A robotic mower cuts with small blades that swing freely under a spinning disc and fold away when they hit something hard.

- Pivot: a 6 mm shoulder at 88 mm from the spindle, with a head below it. The gap between head and disc is 1.4 mm.
- The disc has a radius of 98 mm and turns at 2,500 rpm, in both directions by turns.
- The tips must sweep a 220 mm circle.
- After a hit, a blade must be able to fold back until nothing stands out past the disc.
- Owners replace blades, so every one is alike and fits either way of running.
- Wet grass, sand, occasional stones.
- Three on each mower, 45,000 a year, plus spares.

At 45,000 a year and more, the blade is pierced and blanked from 0.8 mm strip, hardened, then ground on both long edges. Stainless 420 hardens for an edge and resists wet grass.

It is 18 mm wide and reaches 21.6 mm past the pivot, which puts its corners at 110 mm from the spindle. Behind the pivot it ends after 8 mm. Folded right back, its rear corners lie at 96.4 mm, inside the disc's 98 mm.

Both edges have a 20° bevel, since the disc runs both ways.

The 6.3 mm hole turns freely on the shoulder, and the 1.4 mm gap leaves 0.6 mm of play for dirt. The blade weighs about 2.7 g; at 2,500 rpm it pulls with 0.0027 × 0.095 × 262² = 18 N. Beside the hole that is under 3 MPa, so wear and impact set the thickness, not the spin.

CAD program (FreeCAD, mm):

```python
"""Blade. Its pivot is the origin; both long edges cut."""

import math

import FreeCAD as App
import Part
from FreeCAD import Vector

CUT_D = 220
BLADE_R, BLADE_W, BLADE_T, BLADE_HEEL, BLADE_HOLE, BLADE_BEVEL = 88, 18, 0.8, 8, 6.3, 20
BLADE_TIP = math.sqrt((CUT_D / 2) ** 2 - (BLADE_W / 2) ** 2) - BLADE_R


def hole(d, z0, z1):
    return Part.makeCylinder(d / 2, abs(z1 - z0), Vector(0, 0, min(z0, z1)))


run = BLADE_T / math.tan(math.radians(BLADE_BEVEL))
profile = Part.makePolygon([
    Vector(-BLADE_HEEL, -BLADE_W / 2, 0),
    Vector(-BLADE_HEEL, BLADE_W / 2, 0),
    Vector(-BLADE_HEEL, BLADE_W / 2 - run, BLADE_T),
    Vector(-BLADE_HEEL, run - BLADE_W / 2, BLADE_T),
    Vector(-BLADE_HEEL, -BLADE_W / 2, 0),
])
blade = Part.Face(profile).extrude(Vector(BLADE_HEEL + BLADE_TIP, 0, 0))
blade = blade.cut(hole(BLADE_HOLE, -1, 2))

result = blade
Part.show(result)
```
